A cast cover closes each side of a robot's lower arm, which is hosed down daily. This part seals the joint.
- Seat outline, as arcs joined by tangents, in mm from the lower pivot (x forward, z up): R65 about (0, 0); R55 about (0, 445); back R400 about (320, 285) and R300 about (220, 100); hollow front R100 about (107, 128) and R220 about (227, 285)
- The seat is a rebate 4 mm wide, measured inward from the outline; a 1 mm lip stands behind it
- The outline's edges are broken by 0.3 mm
- Closed height between rebate and cover: 2 mm
- The gasket is bonded into the arm's rebate, which is open on its outer side
- The cover is drawn down at only three points
- Hot jets outside; leak test at 0.1 bar
- 800 a year

Three fixing points on a cover over half a metre long cannot press a hard gasket evenly. So the choice is soft closed-cell silicone foam, which bears hot water and takes up hardly any.

It is 3 mm thick and is squeezed to the 2 mm gap, by a third. That leaves 1 mm of squeeze to follow a cover that is slightly bent or lifts a little. The piece is a plain flat loop, die cut from sheet in one piece, with no joint to leak.

Its outer edge lies 0.3 mm inside the outline, where the broken edge ends, so the foam has its whole seat and does not hang out. Its inner edge stops 0.1 mm short of the lip. That makes a band 3.6 mm wide, which the lip supports when a jet pushes inward. The leak test pushes outward, where no lip stands: 0.01 N/mm² on a height of 2 mm is only 0.02 N per mm of length, and the bond holds that. Silicone foam needs a silicone adhesive. The same loop, turned over, fits the other side.

The part in CadQuery (millimetres):

```python
"""Arm gasket, drawn flat from the lower pivot: x is forward, y is up the arm (the brief's z), and z is the thickness."""

import math
import cadquery as cq

ARM_L = 445
EDGE = 0.3
GASKET_T = 3
RIM = 5
GASKET_LIP = 1
ARM_OUTLINE = [(0, 0, 65), (107, 128, -100), (227, 285, -220), (0, ARM_L, 55), (320, 285, 400), (220, 100, 300)]


def contour(circles, inset=0):
    """The outline that runs anticlockwise round the circles, on their common tangents."""
    rounds, runs = [(cq.Vector(x, y), r - inset) for x, y, r in circles], []
    for (a, ra), (b, rb) in zip(rounds, rounds[1:] + rounds[:1]):
        run = b - a
        angle = math.atan2(run.y, run.x) - math.acos((ra - rb) / run.Length)
        out = cq.Vector(math.cos(angle), math.sin(angle))
        runs.append((a + out * ra, b + out * rb))
    sketch = cq.Workplane("XY").moveTo(runs[0][0].x, runs[0][0].y)
    for (_, end), (onward, _) in zip(runs, runs[1:] + runs[:1]):
        sketch = sketch.lineTo(end.x, end.y).tangentArcPoint((onward.x, onward.y), relative=False)
    return sketch.close()


def make_arm_gasket():
    gasket = contour(ARM_OUTLINE, EDGE).extrude(GASKET_T)
    return gasket.cut(contour(ARM_OUTLINE, RIM - GASKET_LIP - 0.1).extrude(GASKET_T))


result = make_arm_gasket()
```
